A thumb key is wanted for the front of a laboratory pipette that is wiped with 70% ethanol; it works a 2.6 N switch with 0.25 mm of travel, and the thumb should not need more than 4 N. Measured from the tip of the switch's plunger, x to the right and z up, its opening starts at z -4.6, where it spans x -2.8 to 4.3, and ends in a shallow curve at z 5.4 to 6.1, where it spans about -3.6 to 2; other keys adjoin on the left and above. The handle's outer face lies 2.5 to 4.5 mm in front of the tip, the backs of the housing and of a bar from z 6.4 to 9.2 lie 1 mm in front of it, the switch's body, 3.2 x 4.2 mm, starts 0.6 mm behind it, and foam strips at z -3.4 and 3.6 push the key outward; we need 20,000 a year.

The key must stay in its opening, sit flush, and close the switch wherever the thumb lands. PC-ABS, injection moulded, gives cap and tabs in one piece.

The cap stays 0.15 mm inside its opening all round. Tabs 1 mm thick reach 1.4 mm below the opening, 0.6 to 1.1 mm beyond its outer side and 1 mm up behind the bar. The foam pushes them against those backs, which sets the cap flush and keeps it from falling out. As the tabs lie on three sides of the switch, an off-centre press tilts the key about a far tab and still closes it.

The tabs' rear faces are level with the plunger's tip, so a pocket 5.2 mm square and 0.3 mm deep lies over the switch. It keeps the resting key off the plunger and makes the full travel 0.3 + 0.25 = 0.55 mm. A pip of 2 x 1.3 mm stands 0.45 mm proud for the thumb to feel.

The part in build123d (millimetres):

```python
"""Right key, placed as in the handle: Z up, front toward -Y, the tip of the switch's plunger at (6.8, -14, 79)."""

import functools
import math
from build123d import *

CUT = Mode.SUBTRACT
TOP = 100
GAP = 0.15
ROWS = [  # level, half width, then depth and fullness in front of the seam and behind it
    (-1, 11.9, (14.5, 3), (17.6, 2.8)), (14, 12.2, (16, 3.4), (18.3, 2.8)), (29, 13, (17.3, 3.8), (19, 2.8)), (44, 14.1, (18.2, 4), (19.8, 2.8)),
    (58, 14.9, (18.6, 4), (20.4, 2.8)), (71, 14.8, (18.6, 4), (20.5, 2.8)), (81, 14.4, (18.4, 4), (20.4, 2.8)), (89, 14.1, (18.2, 3.8), (20.3, 2.8)),
    (94, 14.4, (18.4, 3.4), (20.5, 2.8)), (97.5, 15.4, (19.2, 3), (21.2, 2.7)), (101, 17.6, (20.8, 2.5), (22.8, 2.5))]
SHIELD = [(0, 16), (2.1, 16.8), (4.1, 19.3), (7.2, 26.8), (9.7, 38), (11.5, 50.5), (12, 61), (11.1, 74.3), (8.7, 85), (6.3, 90.4), (3.6, 94.2), (1.8, 95.6), (0, 96)]
KEYS_FROM, KEYS_TO, KEYS_SAG, KEY_SPLIT, KEY_PITCH = 74.4, 84.3, 0.9, (4, 3.2), 6.8
SOFT_Z = 79
EJECT_Z = 90
PIP_PITCH = 7.2
PIP_Z = 77.8
DECK_Y = -15
KEY_PLAY = 0.3
SWITCH_H = 2.5
KEY_BAR_Z = 86.8
BOARD_Y = -11.5
KEY_SWITCHES = [(-KEY_PITCH, SOFT_Z), (0, SOFT_Z), (KEY_PITCH, SOFT_Z), (0, EJECT_Z)]


def block(xs, ys, zs):
    (x0, x1), (y0, y1), (z0, z1) = sorted(xs), sorted(ys), sorted(zs)
    return Solid.make_box(x1 - x0, y1 - y0, z1 - z0, Plane((x0, y0, z0)))


def polar(r, degrees):
    return r * math.cos(math.radians(degrees)), r * math.sin(math.radians(degrees))


def both_sides(half):
    return [*half, *((-x, y) for x, y in reversed(half) if x)]


def across(y):
    """The upright plane at y; it faces the front."""
    return Plane.XZ.offset(-y)


def outline(z, half, deep, n, side, past=0):
    """Half of the handle's section; it leans in from the seam, for draft."""
    lean, points = math.tan(math.radians(1.5)), []
    for k in range(17):
        c, s = polar(1, 180 * k / 16)
        r = (abs(c) ** n + abs(s) ** n) ** (-1 / n)
        depth = (deep + past) * r * s
        points.append(Vector((half - lean * depth) * r * c, side * (depth - past), z))
    step = (points[1] - points[0]).length
    return Edge.make_spline(points, [Vector(-lean, way * side) * step for way in (1, -1)], parameters=list(range(17)), scale=False)


@functools.cache
def body(side, wall=0, past=0):
    """The front (-1) or rear (1) half of the handle, less a wall, reaching past the seam."""
    edges = [outline(z, half - wall, halves[side > 0][0] - wall, halves[side > 0][1], side, past) for z, half, *halves in ROWS]
    return Solid.make_loft([Wire([e, Edge.make_line(e @ 1, e @ 0)]) for e in edges])


@functools.cache
def panel(name, gap=0):
    """One field of the shield on the front, less a gap: "window", all "keys", or the "eject", "middle" or "right" key."""
    wide, middle, long = max(SHIELD)[0], (SHIELD[0][1] + SHIELD[-1][1]) / 2, (SHIELD[-1][1] - SHIELD[0][1]) / 2
    arch, aside = KEYS_TO + (gap if name == "eject" else -gap), gap if name == "right" else -gap
    with BuildSketch() as upper:
        with BuildLine():
            arc = ThreePointArc((-9, arch + KEYS_SAG), (0, arch), (9, arch + KEYS_SAG))
            Polyline(arc @ 1, (9, TOP), (-9, TOP), arc @ 0)
        make_face()
    with BuildSketch() as field:
        with BuildLine():
            Spline(*both_sides([(x - gap * x / wide, z - gap * (z - middle) / long) for x, z in SHIELD]), periodic=True)
        make_face()
        if name == "window":
            Rectangle(40, 2 * (KEYS_FROM - gap), mode=Mode.INTERSECT)
        else:
            Rectangle(40, 2 * (KEYS_FROM + gap), mode=CUT)
        if name in ("eject", "middle", "right"):
            add(upper.sketch, mode=Mode.INTERSECT if name == "eject" else CUT)
        if name in ("middle", "right"):
            Polygon(*both_sides([(KEY_SPLIT[0] + aside, KEYS_FROM), (KEY_SPLIT[1] + aside, KEYS_TO + KEYS_SAG)]), align=None, mode=Mode.INTERSECT if name == "middle" else CUT)
        if name == "right":
            split(bisect_by=Plane.YZ)
    return field.sketch


def key(name, switch, back, beams, marks, mark):
    """A cap flush with the shell; its beams end as tabs behind shell and key bar, all round the switch, which they press after some free play."""
    x, z = KEY_SWITCHES[switch]
    with BuildPart() as raised:
        with BuildSketch(across(back - 0.5)):
            with Locations(*marks):
                SlotOverall(*mark)
        extrude(amount=6)
        add(body(-1, -0.45), mode=Mode.INTERSECT)
    with BuildPart() as roots:
        add([block(xs, (back, DECK_Y), zs) for xs, zs in beams])
        extrude(across(DECK_Y) * panel(name, GAP), amount=3, dir=(0, -1, 0), mode=Mode.INTERSECT)
    with BuildPart() as part:
        extrude(across(back) * panel(name, GAP), amount=8, dir=(0, -1, 0))
        add(body(-1), mode=Mode.INTERSECT)
        add([raised.part, roots.part, *(block(xs, (DECK_Y, BOARD_Y - SWITCH_H), zs) for xs, zs in beams)])
        add(block((x - 2.6, x + 2.6), (BOARD_Y - SWITCH_H - KEY_PLAY, BOARD_Y), (z - 2.6, z + 2.6)), mode=CUT)
    return part.part


@functools.cache
def make_right_key():
    beams = [((KEY_PITCH - 1, KEY_PITCH + 1), (KEYS_FROM, SOFT_Z + 4)), ((4.3, 8.7), (KEYS_FROM - 1.4, KEYS_FROM + 1.4)), ((3.8, 10.4), (SOFT_Z + 2, SOFT_Z + 4)),
             ((3.8, 5.3), (SOFT_Z + 2, KEY_BAR_Z - 0.4))]
    return key("right", 2, DECK_Y - 0.5, beams, [(PIP_PITCH, PIP_Z)], (2, 1.3))


result = make_right_key()
```
